- Cylinder: honed glass, 12 mm bore, wetted by acids and solvents. The piston must seal it at 2 bar with a light drag.
- Datum: the flat floor on which the piston lands, z up.
- Below the floor: a 4 mm riser on the axis; a side port's upper edge lies at z −5.5. Air left in the riser spoils the dose, so as much of it as possible should be filled.
- Rod, from above: a 7 mm peg ending at z 2.6, with a 7.6 mm barb whose ledge faces up at z 4.2. Its shoulder sits at z 6, and a 10.4 mm collar starts at z 10.8.
- O-ring, 8 x 1.5, on the rod's 8.3 mm seat between z 8.7 and 10.8, free to press outward.
- Pull on the rod: 20 N. Landing force: 30 N.
- Use at 15 to 40 °C; steamed outside the cylinder.
- 20,000 a year.

PTFE slides easily on glass and resists the liquids. It cannot be melt-moulded, so the piston is turned, in one chucking so that no jaw marks the lip and all diameters run true.

The body is 11.8 mm across and clears the bore. Only a lip of 12.14 mm touches, on a land 0.5 mm wide. It stands on a skirt 0.5 mm thick, which can flex. PTFE creeps, so the O-ring presses from inside: the 10.8 mm skirt bore leaves it 1.25 mm of radial room, squeezing its cord by a sixth.

The socket has a 7.8 mm groove whose upper face meets the barb's ledge. A 20 N pull on that 6.9 mm² ring is 2.9 MPa. Pushing goes through the rod's shoulder instead.

A nose 3.4 mm across and 5.5 mm long fills the riser down to the port's edge, with 0.3 mm clear all round.

The part in OpenSCAD (millimetres):

```openscad
// Piston. Origin on its stop face. The rod's barb snaps into the groove in its socket.

$fn = 96;

BORE = 12;
PISTON_R = 5.9;
PISTON_L = 10.8;
SKIRT_Z = 6;
SKIRT_R = 5.4;
LIP_Z = 9.7;
LIP_FIT = 0.14;  // on the diameter, in the honed cylinder
PEG_D = 7;
PEG_LEDGE = 4.2;
// its socket in the piston
PEG_GROOVE_D = 7.8;
PEG_GROOVE_W = 1.2;
PEG_FLOOR = 1;
PEG_POINT = 140;
// drives the air out of the riser, down to the discharge port
FILLER_D = 3.4;
FILLER_L = 5.5;
LIP_R = (BORE + LIP_FIT) / 2;
PISTON_FLANK = [
    [PISTON_R, 0],
    [PISTON_R, LIP_Z - 1],
    [LIP_R, LIP_Z - 0.25],
    [LIP_R, LIP_Z + 0.25],
    [PISTON_R, PISTON_L]
];
SKIRT_BORE = [
    [SKIRT_R + 0.15, PISTON_L],
    [SKIRT_R, PISTON_L - 0.4],
    [SKIRT_R, SKIRT_Z],
    [PEG_D / 2, SKIRT_Z]
];

// Revolves an (r, z) profile about the upright axis.
module spin(points) {
    rotate_extrude()
        polygon(points);
}

module piston() {
    r = PEG_D / 2;
    groove = PEG_GROOVE_D / 2;
    low = PEG_LEDGE - PEG_GROOVE_W;

    spin(concat(
        [[0, -FILLER_L], [FILLER_D / 2, -FILLER_L], [FILLER_D / 2, 0]],
        PISTON_FLANK,
        SKIRT_BORE,
        [
            [r, PEG_LEDGE],
            [groove, PEG_LEDGE],
            [groove, low],
            [r, low],
            [r, PEG_FLOOR + r / tan(PEG_POINT / 2)],
            [0, PEG_FLOOR]
        ]
    ));
}

piston();
```
